- Yearly need: 100,000. It shuts the cell bay under a toy robot, 4 mm above the floor at its front edge, so nothing may stand out below.
- Datum: middle of the box's underside, z up into the box, mm.
- Opening: 62 x 74 (x by y). Cells start at z 2.1.
- The wall at +y has two windows, 8.6 wide at x ±16, from z 1.7 to 3.9.
- A brass M3 insert, 4 across, faces down at (-14, -31), z 4.8, flush with the end of a plastic boss 8 across. The screw is M3 x 8 with a head 5.6 across and 2.4 high. It must stay with the door when undone; a 5.5 x 0.5 retaining washer is supplied.
- A switch lever, 3.8 square, ends at z 0 at (10, -30.5) and slides 2.2 along x. A child's fingertip must reach it with the door shut.
- Parents open it often, with a screwdriver. Drops to 0.8 m.

Frequent opening and a captive screw shape this door. One screw is enough if the far edge hooks in: two hooks, 8 mm wide and 1.3 thick, stand on the inner face and reach 1.6 mm past the edge into the box's windows. The door goes in tilted and swings shut.

The plate is 61.6 x 73.6 mm, so 0.2 mm clear all round, and 1.7 mm thick, which leaves 0.4 under the cells. Its edges have 3 degrees of draft.

Round the screw a boss rises to the insert at z 4.8. The well below is 2.6 mm deep and hides the 2.4 mm head. On top, a recess 0.5 mm deep takes the retaining washer, so the rim round it still seats on the box's boss, outside the 4 mm insert.

The switch opening is 12 x 6.5 mm inside and flares by 10 degrees toward the finger. ABS is tough enough for the drops, and moulding forms it all in two halves, because the hooks lie above the parting face.

The part in CadQuery (millimetres):

```python
"""Battery door."""

import cadquery as cq

WALL = 1.7
DRAFT = 1.0
PLAY = 0.2
LARGE_WELL = 6.2
M3_CLEAR = 3.4
BOX_L = 66
BOX_W = 78
DOOR_SCREW = (-14, -31)
DOOR_HOOK_X = (-16, 16)
DOOR_HOOK_W = 8
SWITCH_AT = (10, -30.5)
KEEP_WASHER = (5.5, 0.5)
DOOR_WELL = 2.6


def rectangle(length, width, radius):
    return cq.Sketch().rect(length, width).vertices().fillet(radius)


def level(z, at=(0, 0)):
    return cq.Workplane("XY", origin=(at[0], at[1], z))


DOOR_L, DOOR_W, DOOR_SEAT = BOX_L - 2 * WALL - 1, BOX_W - 2 * WALL - 1, DOOR_WELL + WALL + KEEP_WASHER[1]

door = level(WALL).placeSketch(rectangle(DOOR_L, DOOR_W, 3 - WALL)).extrude(-WALL, taper=3)

hooks = (
    level(WALL)
    .pushPoints([(x, DOOR_W / 2 - 0.2) for x in DOOR_HOOK_X])
    .rect(DOOR_HOOK_W, 3.6)
    .extrude(1.3, taper=5)
)
door = door.union(hooks)

door = door.union(level(WALL, DOOR_SCREW).circle((LARGE_WELL + 3) / 2).extrude(DOOR_SEAT - WALL, taper=5))
door = door.cut(level(0, DOOR_SCREW).circle(LARGE_WELL / 2).extrude(DOOR_WELL, taper=DRAFT))
door = door.cut(level(0, DOOR_SCREW).circle(M3_CLEAR / 2).extrude(DOOR_SEAT))
door = door.cut(
    level(DOOR_SEAT - KEEP_WASHER[1], DOOR_SCREW)
    .circle((KEEP_WASHER[0] + PLAY) / 2)
    .extrude(KEEP_WASHER[1], taper=-3)
)

door = door.cut(level(WALL, SWITCH_AT).placeSketch(rectangle(12, 6.5, 1.5)).extrude(-WALL, taper=-10))

result = door
```
